The press of our strapping tool is open on one side so that its levers' pins can be fitted. Please design the piece that closes it. Origin: press axis at the sole, x along the strap, y away from the operator, z up, in mm.

It lies against the housing's face at y −14, held by M5 screws at (±33, 36.5). The housing offers a downward-facing ledge at z 61, about 69 wide and machined from y −15 out to y −22. Two 9.98 mm pins pass through at (±20, 51), ending at y −34, and each pushes up with 15.5 kN. Inside, a die carrier slides 5.6 mm against it, between z 16 and 44. Strap passes below z 20, so keep that clear. A swinging cover sits to the right: stay within x 40.5 below z 45, and x 37 above.

Grease from one M6 nipple must reach both pins. Dusty halls; 1,200 a year.

Together the pins push up with 31 kN, and two M5 screws can't hold that by friction. The plate's top edge therefore bears directly on the housing's ledge. Over about 69 × 7 mm that is some 64 MPa, and the screws only keep the plate in place.

The plate is 8 mm thick, with a raised shield that brings it to 11 mm round the pins. After the grease recess and the outer spot face, 8.7 mm of bore remains, so the pressure is 15,500 / (10 × 8.7) = 178 MPa. That calls for steel. Investment casting gives the shield and the notched right edge without much milling; the inner face and the top edge are milled, the pin holes reamed, and the outside nickel plated.

Grooves 2 mm wide and 0.8 mm deep lead from the nipple at (0, 28) to a shallow recess round each pin. The inner face stays flat elsewhere, because the carrier slides on it.

CAD program (OpenSCAD, mm):

```openscad
/* Side plate. */

$fn = 96;

BOX = 37.5;
ROOM = 14;
THROAT_Z = 20;
CONE_Z = 61;
PLATE_Y = -22;
PLATE_RIB = 3;
PLATE_PAD = 5;
PLATE_SCREWS = [[-33, 36.5], [33, 36.5]];
NIPPLE = [0, 28];
PIN_X = 20;
PIVOT_Z = 51;
PIN_D = 10;

PLATE_R = 1.5;
DRAFT = 15;
PAD_W = 22;
PAD_R = 4;
ROOT_R = 1;
EPS = 0.01;

// The plane at y, seen from the open side: x to the right, z up.
module side(y) {
    translate([0, y, 0]) rotate([90, 0, 0]) children();
}

function mirrored(points) = concat(
    points,
    [for (i = [len(points) - 1 : -1 : 0]) [-points[i].x, points[i].y]]
);

module plate_blank() {
    side(-ROOM)
        linear_extrude(-ROOM - PLATE_Y)
            offset(r = PLATE_R) offset(r = -2 * PLATE_R) offset(delta = PLATE_R)
                polygon([
                    [-27, THROAT_Z], [40, THROAT_Z], [40, 45], [32, 45],
                    [31, 50], [36, CONE_Z], [-BOX, CONE_Z], [-BOX, 29]
                ]);
}

// raised shield that carries the pins
module shield() {
    outline = mirrored([[16, THROAT_Z], [29, 46], [29, CONE_Z]]);
    side(PLATE_Y) hull() {
        translate([0, 0, -EPS])
            linear_extrude(EPS) polygon(outline);
        translate([0, 0, PLATE_RIB - EPS])
            linear_extrude(EPS)
                offset(delta = -PLATE_RIB * tan(DRAFT)) polygon(outline);
    }
}

module pad() {
    pad_height = CONE_Z - 34;
    // the root of the pad, where it rises from the shield
    root_x = PAD_R - PLATE_RIB * tan(DRAFT) + ROOT_R * tan((90 - DRAFT) / 2);
    steps = 16;
    // corner radius and height, from the root to the top
    profile = concat(
        [for (i = [0 : steps])
            let (a = 270 - i * (90 - DRAFT) / steps)
            [root_x + ROOT_R * cos(a), PLATE_RIB + ROOT_R + ROOT_R * sin(a)]],
        [[PAD_R - PLATE_PAD * tan(DRAFT), PLATE_PAD]]
    );

    side(PLATE_Y)
        translate([0, 33 + pad_height / 2, 0])
            for (i = [0 : len(profile) - 2])
                hull()
                    for (p = [profile[i], profile[i + 1]], sx = [-1, 1], sz = [-1, 1])
                        translate([sx * (PAD_W / 2 - PAD_R), sz * (pad_height / 2 - PAD_R), 0])
                            cylinder(r = p[0], h = p[1]);
}

module side_plate_body() {
    plate_blank();
    shield();
    pad();
}

GREASE_W = 2;
GREASE_DEPTH = 0.8;
GREASE_WAY = [NIPPLE, [25, 42], [PIN_X, PIVOT_Z]];  // leads past the lever's nose to its pin
PINS = [[-PIN_X, PIVOT_Z], [PIN_X, PIVOT_Z]];

module bores(points, d, depth) {
    for (p = points)
        translate([p.x, p.y, -EPS]) cylinder(d = d, h = depth + EPS);
}

module grease_way() {
    for (i = [0 : len(GREASE_WAY) - 2])
        hull() bores([GREASE_WAY[i], GREASE_WAY[i + 1]], GREASE_W, GREASE_DEPTH);
}

difference() {
    side_plate_body();

    side(-ROOM) {
        grease_way();
        mirror([1, 0, 0]) grease_way();
        bores(PINS, PIN_D, 13);
        bores(PINS, 14, GREASE_DEPTH);
        bores(PLATE_SCREWS, 5.5, 10);
        bores([NIPPLE], 6, 13);
    }
    side(PLATE_Y - PLATE_RIB)
        mirror([0, 0, 1]) bores(PINS, 13, 1.5);
}
```
